This is the underside of the fixed centre section of a survey drone's wing, which sits on the fuselage pod. The wing section is NACA 2415 with a constant 380 mm chord, and the joint faces for the removable panels are 270 mm apart. The pod's upper edge is cut to the same curve and bonded to this part, an upper skin meets it at nose and tail, and an end rib lies just inside each joint face.

Two upright plates that carry the wing's tubes pass up through it. Their outer faces are 66 mm either side of the centreline, and they stand above the underside from 50 to 315 mm behind the leading edge. Tank fittings and wiring pass between them. Behind the tank, a 6 mm bulkhead whose front face is 331 mm behind the leading edge is sealed to the underside, to keep petrol vapour from the electrics. Air load reaches about 1.1 kPa at 3 g, outdoors from -10 to 40 °C. We build 100 aircraft a year.

The wing's bending goes through the tubes and plates, so this skin only has to hold its shape, carry air load, close the section and shut off the tank's bay above the bulkhead. I vacuum-form it in ASA, which stands up to weather. A hollow tool leaves the outer face true, and that is the face that seats on the pod. With a constant chord the tool is a plain trough.

The wall is nominally 1.0 mm, rising to 1.3 mm round the nose, where knocks land. The trailing edge is cut back 3.5 mm to a land, because a sharp edge in thin sheet would chip. This skin's share of the land is only 0.3 mm high. Forming leaves the sheet thicker than that, so the last 5.4 mm are sanded flat on the inside, where the upper skin is bonded on, and the edge needs care until then.

One opening, 140 x 274 mm with 5 mm corners, takes both plates and everything between them. It leaves 4 mm beside each plate and about 3 mm behind, and ends 13 mm ahead of the bulkhead. Separate slots would keep more skin, but would block the way to the tank. Each end stops 0.4 mm short of the joint face, so that the ribs meet and not the skins. ASA dislikes petrol, so the outside is painted in two-pack polyurethane. That alone would leave bare the opening's edge and the inner face round it, where petrol drips when the tank's fittings come out, so these get the same paint before the wing is closed. Only the glue lines stay bare.

The part in FreeCAD (millimetres):

```python
"""Centre lower skin: x from the centreline, y aft with the leading edge at -155, z up from the chord plane."""

import math
import FreeCAD as App
import Part
from FreeCAD import Vector

LOWER = -1
RIM = 0.09
WING_WALL = 1.0
NOSE_WALL = 1.3
ROOT_X = 135
ROOT_SECTION = (-155, 380)
WING_FOIL = (0.15, 0.02)
SEAM = 0.4
BLUNT = 3.5
CENTRE_WELL = (0, 26, 140, 274, 5)


def ordinate(s, face):
    """NACA four-digit section: the height of the upper (1) or lower (-1) face, or of the mean line (0), as a part of the chord."""
    thick, camber = WING_FOIL
    half = 5 * thick * (0.2969 * math.sqrt(s) - 0.126 * s - 0.3516 * s ** 2 + 0.2843 * s ** 3 - 0.1036 * s ** 4)
    mean = camber * (1 - ((s - 0.4) / (0.4 if s < 0.4 else 0.6)) ** 2)
    return mean + face * half


def foil_points(x, face, inset=0, stop=None, nose_extra=0):
    """One face of the section at x, moved in by inset and round the nose by nose_extra more, as far as the chord plane or y = stop."""
    nose, chord = ROOT_SECTION

    def point(u):
        a, p, b = [Vector(x, nose + chord * v * v, chord * ordinate(v * v, face)) for v in (max(u - 1e-4, 0), u, u + 1e-4)]
        way = (b - a).normalize()
        deep = inset + nose_extra * min(max(2 - 4.5 * u, 0), 1)
        return p + Vector(0, way.z, -way.y) * (face * deep) if u else Vector(x, nose + deep, 0)

    low, high = 0.0, 1.0
    for _ in range(31):
        middle = (low + high) / 2
        p = point(middle)
        if p.z * face > 0 and (stop is None or p.y < stop):
            low = middle
        else:
            high = middle
    return [point(low * k / 14) for k in range(15)]


def foil_edge(points):
    curve = Part.BSplineCurve()
    curve.interpolate(Points=points, Parameters=[float(k) for k in range(len(points))])
    return curve.toShape()


def panel_skin(x0, x1, face, wall):
    outer = foil_points(x0, face, stop=sum(ROOT_SECTION) - BLUNT)
    inner = foil_points(x0, face, wall, nose_extra=NOSE_WALL - wall)
    land = Vector(x0, outer[-1].y, face * RIM)
    outer[0] = Vector(x0, outer[0].y, face * RIM)
    inner[0] = Vector(x0, inner[0].y, face * RIM)
    inner[-1] = Vector(x0, inner[-1].y, face * RIM)
    outline = Part.Wire([
        foil_edge(outer),
        Part.makeLine(outer[-1], land),
        Part.makeLine(land, inner[-1]),
        foil_edge(inner[::-1]),
        Part.makeLine(inner[0], outer[0]),
    ])
    return Part.Face(outline).extrude(Vector(x1 - x0, 0, 0))


def window(x, y, width, length, radius):
    """A cutter with the plan of a rounded rectangle."""
    block = Part.makeBox(width, length, 120, Vector(x - width / 2, y - length / 2, -60))
    return block.makeFillet(radius, [e for e in block.Edges if e.BoundBox.ZLength > 1])


skin = panel_skin(SEAM - ROOT_X, ROOT_X - SEAM, LOWER, WING_WALL)
result = skin.cut(window(*CENTRE_WELL))
Part.show(result)
```
